Please design the piece that holds one end of a guide rod on a base plate. A carriage of about 4 kg slides on two such rods, and near the end of its travel this piece carries up to 20 N. It is also the carriage's end stop: the flat end of a bearing block, 34 wide and 22 high round the rod, comes against it when pushed by hand.

The datum is the base's top, under the rod. The rod is 8 mm in diameter, hardened, with its axis 15 above the base; its end reaches 9 mm into your piece. The base has two M4 threads, 20 to either side of the rod and in line across it. The carriage's underside passes 26 above the base. Along the rod you have 15 mm. The rod must neither turn nor creep, and must come out for service. Indoor use. We need 800 a year.

The rod's height and the two threads fix the skeleton: a boss round the rod and a low foot to either side. I mill it from 6061-T6. The load is small, and outside profile and bore can be cut in one holding, which keeps the rod's height true to the foot.

The piece is 12 thick, so the rod's 9 mm of engagement ends inside it. The boss is 20 wide and 21.5 high. That leaves 2.5 mm of metal over the bore and 4.5 mm of air under the carriage. Its flat face meets the bearing block as the stop.

The bore is reamed to 8.02, so the rod slides in by hand. An M4 set screw from the side holds it and lets it out again. The feet are 6 thick and reach 25 from the centre, with 4.5 holes at 20. The inner corners have a 3.5 radius that ends 13.5 from the centre, clear of a 7 mm screw head, which begins at 16.5.

The part in OpenSCAD (millimetres):

```openscad
// Rod support.

$fn = 96;

CLEAR_M4 = 4.5;
LEAD_IN = 0.3;
BASE_T = 10;
ROD_Z = 25;
ROD_D = 8;
SUPPORT_L = 50;
SUPPORT_W = 12;
SUPPORT_H = 21.5;
SUPPORT_FOOT = 6;
SUPPORT_BOSS = 20;
SUPPORT_PITCH = 40;

foot = SUPPORT_L / 2;
neck = SUPPORT_BOSS / 2;
centre = ROD_Z - BASE_T;
neck_fillet = 3.5;
top_fillet = 2;
eps = 0.01;

function arc(c, r, from, to, steps = $fn / 4) =
    [for (i = [0 : steps])
        let (a = from + (to - from) * i / steps)
        c + r * [cos(a), sin(a)]];

module outline() {
    half = concat(
        [[foot, 0], [foot, SUPPORT_FOOT]],
        arc([neck + neck_fillet, SUPPORT_FOOT + neck_fillet], neck_fillet, 270, 180),
        arc([neck - top_fillet, SUPPORT_H - top_fillet], top_fillet, 0, 90)
    );
    polygon(concat(half, [for (i = [len(half) - 1 : -1 : 0]) [-half[i][0], half[i][1]]]));
}

// A through hole down from z = 0, with a chamfered mouth
module ream(d, depth) {
    translate([0, 0, -depth - eps])
        cylinder(d = d, h = depth + 2 * eps);
    translate([0, 0, -LEAD_IN])
        cylinder(r1 = d / 2, r2 = d / 2 + LEAD_IN + eps, h = LEAD_IN + eps);
}

difference() {
    rotate([90, 0, 0])
        linear_extrude(SUPPORT_W, center = true)
            outline();

    // Rod bore
    translate([0, SUPPORT_W / 2, centre])
        rotate([-90, 0, 0])
            ream(ROD_D + 0.02, SUPPORT_W);

    // Screw holes in the foot
    for (x = [-SUPPORT_PITCH / 2, SUPPORT_PITCH / 2])
        translate([x, 0, -eps])
            cylinder(d = CLEAR_M4, h = SUPPORT_FOOT + 2 * eps);

    // M4 thread at its major diameter, open to the rod bore
    translate([-neck - eps, 0, centre])
        rotate([0, 90, 0])
            cylinder(d = 4, h = neck - 3 + eps);
}
```
